Seal the cap of a robot arm's joint against metal dust and coolant drips.

The cap closes a round housing whose rim is cut on a slant of 23° to the joint's cross-section. Measured square to the axis, the rim is 122.1 mm across outside and 113 mm inside. The cap does not rest on this rim. It is screwed down on posts of its own, and leaves a gap of 1 mm that varies with the cap's tolerance. Nothing crosses the rim, but leads run close inside it.

Fitters take the cap off at the yearly service, and the seal should stay on the housing then. Ninety a year.

A gap that varies calls for something soft. A hard flat gasket would either hold the cap off its posts or leave a leak. I choose closed-cell neoprene foam 1.5 mm thick, squeezed by a third in the nominal 1 mm gap, so it still touches if the gap opens by a few tenths. Open cells, squeezed so little, would let coolant soak through.

A slanted cut through a round rim is an ellipse. Its long axes are the rim's diameters divided by cos 23°: 132.6 mm outside and 122.8 inside, against 122.1 and 113 across. The ring is 4.5 to 5 mm wide and does not reach inward to the leads. The housing tapers slightly, so the ring overhangs the rim's outer edge by 0.5 mm at its lowest point and leaves under 1 mm bare at its highest; enough width is left to seal.

It is cut flat by a knife plotter from self-adhesive sheet, which needs no die for ninety a year. A laser would drive hydrogen chloride out of the neoprene. The adhesive side goes on the housing, so the cap lifts away cleanly.

The part in CadQuery (millimetres):

```python
"""Large gasket."""

import cadquery as cq
from math import cos, radians

r_nose, r, top, rim_z = 59, 62, 160, 110
# everything inside the housing
nose, room = 4, 56.5
RIM_SLANT = 23
GASKET = (1.5, 1)  # the cap's gasket, free and squeezed
STOCK = 2  # left on the castings for machining


def barrel_r(z):
    return r_nose + (r - r_nose) * (z - nose + STOCK) / (top - nose + STOCK)


def cap_gasket():
    """Foam ring on the housing's slanted rim; it seals, and takes up the cap's tolerance."""
    outer = barrel_r(rim_z)
    slant = cos(radians(RIM_SLANT))
    return (
        cq.Workplane("XY")
        .ellipse(outer / slant, outer)
        .ellipse(room / slant, room)
        .extrude(GASKET[0])
    )


result = cap_gasket()
```
